A small servo in the side of a model aircraft's boom moves the rudder through a rod that runs outside, in wet grass and dust.

- The rod joins two ball links, whose ball centres are 152 mm apart at neutral.
- Each link's nylon eye has an M2 thread, 8 mm deep, that opens 15 mm from the ball's centre.
- The servo gives 0.15 N·m on an arm of 14.5 mm, so the rod is pushed and pulled with up to 10 N.
- The length must be adjustable at the field, and must then stay set.
- 4,000 a year.

In push the rod is a thin strut, so buckling sets its least diameter, and the thread sets its greatest. A 1.8 mm steel wire over 152 mm buckles at π² × 200,000 × 0.515 / 152² = 44 N, four times the servo's force. But it is 0.1 mm too thick for rolling an M2 thread, which starts from a little under the pitch diameter of 1.74 mm: the crests would overfill, and a nut would bind. So the wire is 1.7 mm. That buckles at π² × 200,000 × 0.410 / 152² = 35 N, still over three times the servo's force, and no turning is needed.

The rod is 136 mm long: 152 less 8 mm at each end, which leaves 7 mm of thread in each eye. The threads are 12 mm long. The 5 mm outside each eye gives room for a nut that locks the setting. To adjust the length, an eye is snapped off its ball and turned: up to 1 mm further on, where its thread ends, or 2 mm back, which leaves 5 mm of thread in it. With both eyes, the ball centres can be set from 2 mm closer to 4 mm further apart.

I choose stainless steel 420. It needs no coating that the threads would wear through, and it can be hardened after threading, so a knock in the grass is less likely to leave it bent.

The part in CadQuery (millimetres):

```python
"""Rudder pushrod."""

import cadquery as cq

ROD_D = 1.7  # wire for a rolled M2 thread
ROD_THREAD = 12
RUDDER_ROD_L = 136
length = RUDDER_ROD_L

rod = (
    cq.Workplane("YZ")
    .circle(2 / 2)
    .extrude(ROD_THREAD)
    .faces(">X")
    .workplane()
    .circle(ROD_D / 2)
    .extrude(length - 2 * ROD_THREAD)
    .faces(">X")
    .workplane()
    .circle(2 / 2)
    .extrude(ROD_THREAD)
)

result = rod
```
